To reach a laser source and blower, the operator lifts this panel by hand out of a cabinet opening 490 mm wide and 570 mm high, with a stop lip 18.7 mm behind the outer face. From the middle of the sill, x forward and y up, it finds two holes at x ±180, 12 mm behind the outer face; carries snap-in latches (132 x 34 mm) at x ±153, y 529, whose bolts leave sideways, and catch hooks on both side edges from y 487 to 501. Cabinet air enters through a 396 x 238 mm filter mat centred on y 165, in a frame with a 350 x 192 mm window, while three laser fans (58 mm openings, 26 mm hubs) blow out through a 212 x 72 mm collar centred on x -128, y 329.5. Fingers must stay out; 120 a year.

The panel is a light lid with two separate air ways. I make it from 1.5 mm DC01, laser cut with all its slots, with four 18 mm flanges bent in for stiffness, then powder coated. At 486 x 568 mm it has 2 mm of play at each side and above, and the flanges stop 0.7 mm short of the lip.

The slots are 27 x 4.5 mm, too narrow for a finger. The intake has 200 of them in staggered rows, all within the outline of that window. The outlet has 55 at a closer 7 mm pitch, so that ten rows fit the 72 mm collar. They open 6,440 mm², against 3 x π/4 x (58² - 26²) = 6,330 mm² at the fans, so the way out is no narrower than the fans.

The side flanges end at y 504: high enough to carry the hooks, and below the latch bolts, which must slide out sideways. Two 5.2 mm holes in the lower flange take the locating pins.

The part in CadQuery (millimetres):

```python
"""Left panel."""

import cadquery as cq

SIDES = (1, -1)
SHEET = 1.5
BEND_R = 1.5
OPENING_TOP = 710
SIDE_OPENING = 490
SILL_TOP = 140
SHELF_Z = (422, 542)
UNIT_Y = 128
LASER = (286, 215, 95)
PANEL_W, PANEL_H, PANEL_FLANGE = SIDE_OPENING - 4, OPENING_TOP - SILL_TOP - 2, 18
PANEL_PIN_X = 180
PANEL_PIN_IN = 12
PANEL_PIN_SHANK = 5
VENT_SLOT = (27, 4.5)
VENT_PITCH = (35, 9)
VENT_COLUMNS = 10
VENT_ROWS = 21
LEFT_VENT_Z, OUTLET_COLUMNS, OUTLET_ROWS, OUTLET_PITCH = 305, 6, 10, 7  # on the left, the laser's air leaves above the intake
OUTLET_AT = (-UNIT_Y, SHELF_Z[0] + LASER[2] / 2 - SILL_TOP)
LATCH_X = 153
LATCH_Z = 669
LATCH_CUT = (132, 34)


def folded(plane, start, end, length, t=SHEET, r=BEND_R):
    """Bent sheet: a web from start to end with a flange down at each side, run from the plane along its normal."""
    outside = r + t
    return (
        plane.moveTo(start, -PANEL_FLANGE)
        .lineTo(start, -outside)
        .tangentArcPoint((outside, outside))
        .lineTo(end - outside, 0)
        .tangentArcPoint((outside, -outside))
        .lineTo(end, -PANEL_FLANGE)
        .lineTo(end - t, -PANEL_FLANGE)
        .lineTo(end - t, -outside)
        .tangentArcPoint((-r, r))
        .lineTo(start + outside, -t)
        .tangentArcPoint((-r, -r))
        .lineTo(start + t, -PANEL_FLANGE)
        .close()
        .extrude(length)
    )


def vent_field(x, y, columns=VENT_COLUMNS, rows=VENT_ROWS, pitch=VENT_PITCH[1]):
    """The middles of staggered slots about (x, y)."""
    return [
        (x + (column - (columns - 1 - row % 2) / 2) * VENT_PITCH[0], y + (row - (rows - 1) / 2) * pitch)
        for row in range(rows)
        for column in range(columns - row % 2)
    ]


slots = vent_field(0, LEFT_VENT_Z - SILL_TOP) + vent_field(*OUTLET_AT, OUTLET_COLUMNS, OUTLET_ROWS, OUTLET_PITCH)

x = PANEL_W / 2
panel = folded(cq.Workplane("YZ", origin=(4 - x, 0, 0)), 0, PANEL_H, PANEL_W - 8)
short = LATCH_Z - SILL_TOP - 25  # the side flanges end under the latch bolts
panel = panel.union(folded(cq.Workplane("XZ", origin=(0, short, 0)), -x, x, short - 4))
panel = panel.union(
    cq.Workplane("XY")
    .box(PANEL_W, PANEL_H - 4 - (short + 2), SHEET, centered=False)
    .translate((-x, short + 2, -SHEET))
)

vents = cq.Workplane("XY").pushPoints(slots).slot2D(*VENT_SLOT).extrude(-SHEET)
latches = (
    cq.Workplane("XY")
    .pushPoints([(s * LATCH_X, LATCH_Z - SILL_TOP) for s in SIDES])
    .rect(*LATCH_CUT)
    .extrude(-SHEET)
    .edges("|Z")
    .fillet(2)
)
pins = (
    cq.Workplane("XZ")
    .pushPoints([(s * PANEL_PIN_X, -PANEL_PIN_IN) for s in SIDES])
    .circle((PANEL_PIN_SHANK + 0.2) / 2)
    .extrude(-SHEET)
)

result = panel.cut(vents).cut(latches).cut(pins)
```
